To set a robot's tool axis to zero, a fitter must see when two drums on the same upright axis line up. Both drums are 92 mm across and stand 7 mm apart; each has one M3 thread in its rim, 6 mm from the edge that faces the other, and the upper rim is only 12 mm high. One equal pointer goes on each drum, 600 a year in all, and must pass the other freely, sit straight with that single screw and stay readable in a workshop.

A single screw would let a flat-backed block swivel. I mill the back hollow to the drum's 46 mm radius, so the block seats along the drum and squares itself as the screw is tightened.

The block is 12 mm wide, 11 mm high and 5 mm thick over the rim. At that height it stays inside the 12 mm rim, and the two blocks pass each other with 8 mm between them.

A line 1 mm wide and 0.3 mm deep runs the full height of the front. It reaches the edge nearest the other block, where the eye compares the two. The 3.4 mm screw hole lies on the same line.

6061 bar is easy to mill and engrave, and anodising keeps the surface from staining. Nothing bears on the piece, so it needs no harder metal.

The model, in CadQuery:

```python
"""Zero mark. About the drums' upright axis, with z = 0 at the screw; its hollow back keeps it square."""

import cadquery as cq

CLEAR = {3: 3.4, 4: 4.5, 5: 5.5, 6: 6.6, 8: 9, 10: 11, 14: 15.5, 16: 18}

WAVE_FLANGE = 92
NECK_D = WAVE_FLANGE
MARK, MARK_LINE = (12, 12, 5), 0.6  # width, height of the upper rim (the block is 1 lower), thickness; twice the depth of the engraved line

width, height, thick = MARK
front = NECK_D / 2 + thick

line = cq.Workplane("XY", origin=(front, 0, 0)).box(MARK_LINE, 1, height)
neck = cq.Workplane("XY").circle(NECK_D / 2).extrude(height / 2, both=True)
mark_hole = cq.Workplane("YZ", origin=(front, 0, 0)).circle(CLEAR[3] / 2).extrude(-2 * thick)

mark = (
    cq.Workplane("XY", origin=(front - thick, 0, 0))
    .box(2 * thick, width, height - 1)
    .cut(line)
    .cut(neck)
    .cut(mark_hole)
)

result = mark
```
